Design the sliding frame that turns a 10 mm push into rotation and feed inside a cleaner pen. x runs rearward from the capped pen's front; y and z are from the axis.

- Housing: 17 mm square outside, bore 14.8 mm square at the rear, 13.8 at x = 59.4. On its -y side is a 4.2 mm slot, ending at x = 175.3, with notches 7.8 x 2.2 mm at x = 169.5 and 134.5, and finger scallops 0.5 mm deep at x = 168.7 and 133.7. The frame locks in either, carries 20 N, and is released by a finger.
- Carrier: a box 13.5 mm wide, 11.6 inside, rim at y = -3.25, partition face at x = 114.5, rear at x = 146.2. It moves 10 mm rearward on the frame. Its two rails, z = ±3.75 to 4.85, reach x = 162.8 and y = 0.75.
- Barrel: 8 mm, with two opposite 1 mm deep grooves, 45 degree flanks, 18 mm lead; driven at x = 112.8.
- Pinion: module 0.6, 16 teeth, 20 degrees, axis x = 139, z = 0, y = -5.55 to -3.65.
- Return spring: 5 mm inside, seated at x = 173.7, up to 7.8 N.

Yearly need: 200,000.

Sliding teeth, a flexing latch and snap hooks in one piece call for acetal, injection moulded. The plate also closes the carrier's open side.

A 10.4 mm collar surrounds the barrel and carries two conical pins, which fit the sloped grooves. It is cut away behind them so that the mould's halves reach them. The rack has ten teeth; 10 mm of travel uses 10/1.885 = 5.3 pitches, which leaves spare teeth at the ends.

The latch arm is 13 mm long and 1.15 mm thick. Its ears reach 1.5 mm past the slot on each side, and the push runs nearly along the arm into the plate.

Side walls begin at x = 156.2 and stop the carrier after 10 mm. Their hooks overlap the rails by 0.5 mm. The back has a short post for the spring, and a springy bridge whose barb snaps into the slot and stops the frame at its rear end.

The part in FreeCAD (millimetres):

```python
"""Frame."""

import FreeCAD as App
import Part
from FreeCAD import Vector
from math import pi, radians, sqrt, tan

PLAY = 0.2
DRAFT = 0.5
STROKE = 10
EXTENSION = 35  # from notch to notch
OVERTRAVEL = (0.3, 0.6)  # behind the rear notch and beyond the front one, so that the latch always drops in
ROOM_X = 59.4
SLOT_X, SLOT_W = (121, 175.3), 4.2
NOTCH_X = 169.5
NOTCH_L = 2.2
SCALLOP_X = 168.7
NOZZLE_REAR_X = 99.1
BARREL_X = (NOZZLE_REAR_X + PLAY, 114.3)
BARREL_D = 8
GROOVE_DEPTH = 1
CASE = 6.75
CASE_CORNER = 0.8
INSIDE = 5.8
PLATE_Y = -5.6
RIM_Y = -3.25
CARRIER_X = (ROOM_X + EXTENSION + OVERTRAVEL[1], 146.2)
COLLAR_X, COLLAR_D, PIN_D = (111.1, BARREL_X[1] + PLAY), 10.4, (1.1, 3)
PIN_X = sum(COLLAR_X) / 2
TAKEUP_X = 139
SLIT = 0.9
RAIL_Y = 0.75
RAIL_Z = (3.75, 4.85)
STOP_X, HOOK_L, HOOK_LAP = CARRIER_X[1] + STROKE, 2.6, 0.5
BACK_X = 173.7
BACK_T = 1.4
BACK_RIM = 3.8
BACK_SIDE = 14.2
POST_D = 4.6
BRIDGE_Y, BRIDGE_SPAN, BARB_X, BARB_Y = -6.1, 11, SLOT_X[1] - OVERTRAVEL[0], -8.2
LATCH_X = (159.5, 172.5)
LATCH_W = 7.2
BUTTON_X, BUTTON_Y, EAR_Y, TAIL_Y, ARROW_X = (164, 167.2), -9, -8.4, -8.1, (156.8, 159.3)
MODULE = 0.6
PINION_TEETH = 16
PRESSURE_ANGLE = radians(20)
BACKLASH = 0.1
PITCH_R = MODULE * PINION_TEETH / 2


def prism(points, way):
    """A closed outline, extruded along a vector."""
    return Part.Face(Part.makePolygon(points + points[:1])).extrude(way)


def across(x, points, length):
    """A prism on the plane across the pen at x, drawn in y and z; it grows to the rear."""
    return prism([Vector(x, y, z) for y, z in points], Vector(length, 0, 0))


def flank(y, points, length):
    """A prism on the plane along the pen at y, drawn in x and z; it grows to the button's side."""
    return prism([Vector(x, y, z) for x, z in points], Vector(0, -length, 0))


def middle(points, half):
    """A prism drawn in x and y, that reaches half its width to each side of the pen's middle."""
    return prism([Vector(x, y, -half) for x, y in points], Vector(0, 0, 2 * half))


def block(x, y, z):
    """A box between two values on each axis."""
    return Part.makeBox(x[1] - x[0], y[1] - y[0], z[1] - z[0], Vector(x[0], y[0], z[0]))


def lean(height, draft=DRAFT):
    return height * tan(radians(draft))


def drafted(x, z, height):
    """A block that stands on y = 0 and narrows upwards along y."""
    d = lean(height)
    return Part.makeWedge(x[0], 0, z[0], z[0] + d, x[0] + d, x[1], height, z[1], z[1] - d, x[1] - d)


lip_y, hook_y, wall_y = RIM_Y - 0.1, RAIL_Y + 0.15, RAIL_Y + 1.8
front, rear = COLLAR_X
fit = SLOT_W / 2 - PLAY  # half the width of all that runs in the slot
origin = Vector(0, 0, 0)

# plate and lips
frame = across(
    front,
    [
        (lip_y, -CASE),
        (CASE_CORNER - CASE, -CASE),
        (-CASE, CASE_CORNER - CASE),
        (-CASE, CASE - CASE_CORNER),
        (CASE_CORNER - CASE, CASE),
        (lip_y, CASE),
    ],
    BACK_X + 0.5 - front,
).cut(block((front, BACK_X + 0.5), (PLATE_Y, 0), (-INSIDE, INSIDE)))

# Collar, with two whole conical pins; it is cut away behind their middle, so that the mould's halves reach them
r = COLLAR_D / 2
arch = Part.Arc(Vector(front, 0, -r), Vector(front, r, 0), Vector(front, 0, r)).toShape()
foot = Part.makePolygon([
    Vector(front, 0, r),
    Vector(front, PLATE_Y, r + lean(-PLATE_Y)),
    Vector(front, PLATE_Y, -r - lean(-PLATE_Y)),
    Vector(front, 0, -r),
])
# the bore is turned to keep its seam clear of the pins
bore = Part.makeCylinder(
    BARREL_D / 2 + 0.15, rear - front, Vector(front, 0, 0), Vector(1, 0, 0)
).rotated(origin, Vector(1, 0, 0), -90)
collar = (
    Part.Face(Part.Wire([arch] + foot.Edges)).extrude(Vector(rear - front, 0, 0))
    .fuse(block((front, rear), (PLATE_Y, lip_y), (-INSIDE, INSIDE)))
    .cut(bore)
)
relief_z = BARREL_D / 2 + 0.2 + lean(CASE)
relief = drafted(
    (PIN_X - lean(CASE), rear + 0.1 + lean(CASE)), (-relief_z, relief_z), CASE
).translated(Vector(0, -CASE, 0))
relief = relief.fuse(relief.rotated(origin, Vector(1, 0, 0), 180))
frame = frame.fuse(collar).cut(relief)
for way in (1, -1):
    tip = Vector(PIN_X, 0, way * (BARREL_D / 2 - GROOVE_DEPTH + 0.15))
    pin = Part.makeCone(PIN_D[0] / 2, PIN_D[1] / 2, GROOVE_DEPTH + 0.15, tip, Vector(0, 0, way))
    frame = frame.fuse(pin)
frame = frame.cut(middle(
    [(rear, PLATE_Y), (rear - lean(CASE - PLATE_Y), CASE), (rear + 2, CASE), (rear + 2, PLATE_Y)],
    INSIDE,
))

# Rack, under the upper lip
pitch, slope, root = pi * MODULE, tan(PRESSURE_ANGLE), INSIDE - PITCH_R
w = (pitch - BACKLASH) / 4
tooth = [
    (MODULE * slope - w, -MODULE),
    (w - MODULE * slope, -MODULE),
    (w + root * slope, root),
    (-w - root * slope, root),
]
rack = []
for k in range(-2, 8):
    outline = [(TAKEUP_X + (k + 0.5) * pitch + x, PITCH_R + z) for x, z in tooth]
    rack.append(flank(PLATE_Y, outline, PLATE_Y - lip_y))
frame = frame.fuse(rack)

# Side walls that stop the stroke, each with a hook over a rail of the carrier, and a rib between them at the latch's root
frame = frame.cut(block((LATCH_X[0], BACK_X + 0.5), (-CASE, PLATE_Y), (-INSIDE, INSIDE)))
frame = frame.fuse(block((LATCH_X[0] - 1.2, LATCH_X[0]), (PLATE_Y, lip_y - 0.5), (-INSIDE, INSIDE)))
catch, buried = RAIL_Z[1] - HOOK_LAP, INSIDE + PLAY
for way in (1, -1):
    wall = drafted(
        (STOP_X, BACK_X + 0.5), sorted((way * INSIDE, way * CASE)), wall_y - lip_y
    ).translated(Vector(0, lip_y, 0))
    hook = across(
        LATCH_X[0] + PLAY,
        [
            (hook_y, way * buried),
            (hook_y, way * catch),
            (hook_y + 0.4, way * catch),
            (wall_y, way * (catch + 0.75)),
            (wall_y, way * buried),
        ],
        HOOK_L,
    )
    frame = frame.fuse(wall).fuse(hook)

# Back, with the spring's post and a springy bridge whose barb stops at the slot's rear end
edge = -BACK_SIDE / 2
corner = (BACK_SIDE - 1.1) / sqrt(2)  # from the middle to the octagon's slanting sides
square, diagonal = [
    drafted((-half, half), (-half, half), BACK_RIM).rotated(origin, Vector(0, 0, 1), -90)
    for half in (-edge, corner)
]
octagon = square.common(diagonal.rotated(origin, Vector(1, 0, 0), 45))
frame = frame.fuse(octagon.translated(Vector(BACK_X, 0, 0)))
for y, depth in (
    ((BRIDGE_Y, BRIDGE_Y + SLIT), BACK_RIM),
    ((BRIDGE_Y + SLIT + BACK_T, BRIDGE_SPAN / 2), BACK_RIM - BACK_T),
):
    frame = frame.cut(
        drafted(y, (-BRIDGE_SPAN / 2, BRIDGE_SPAN / 2), depth)
        .rotated(origin, Vector(0, 0, 1), 90)
        .translated(Vector(BACK_X + BACK_RIM, 0, 0))
    )
frame = frame.cut(middle(
    [(BACK_X, BRIDGE_Y + SLIT), (BACK_X, -edge), (BACK_X + lean(BACK_SIDE), -edge)],
    INSIDE,
))
post_l = BACK_X + PLAY - LATCH_X[1]
post = Part.makeCone(
    POST_D / 2, POST_D / 2 - lean(post_l, 10), post_l, Vector(BACK_X + PLAY, 0, 0), Vector(-1, 0, 0)
)
barb = middle(
    [
        (BACK_X, edge + PLAY),
        (BACK_X, edge - PLAY),
        (BARB_X - 0.3, BARB_Y),
        (BARB_X, BARB_Y),
        (BARB_X, edge + PLAY),
    ],
    fit,
)
frame = frame.fuse(post).fuse(barb)

# Latch arm, with its button, ears, diamond and arrow
ear = (NOTCH_X - NOTCH_L / 2 + PLAY, NOTCH_X + NOTCH_L / 2 - 0.1)
button = middle(
    [
        (BUTTON_X[0], -CASE),
        (BUTTON_X[1], BUTTON_Y),
        (ear[1], BUTTON_Y),
        (ear[1], TAIL_Y),
        (LATCH_X[1], TAIL_Y),
        (LATCH_X[1], -CASE),
    ],
    fit,
)
diamond = flank(
    BUTTON_Y,
    [(SCALLOP_X - 1, 0), (SCALLOP_X, -1.5), (SCALLOP_X + 1, 0), (SCALLOP_X, 1.5)],
    -0.8,
)
arrow = flank(-CASE, [(ARROW_X[0], 0), (ARROW_X[1], -fit), (ARROW_X[1], fit)], 0.6)
frame = (
    frame.fuse(block(LATCH_X, (-CASE, PLATE_Y), (-LATCH_W / 2, LATCH_W / 2)))
    .fuse(button)
    .fuse(block(ear, (EAR_Y, -CASE), (-LATCH_W / 2, LATCH_W / 2)))
    .cut(diamond)
    .fuse(arrow)
)

result = frame.removeSplitter()
Part.show(result)
```
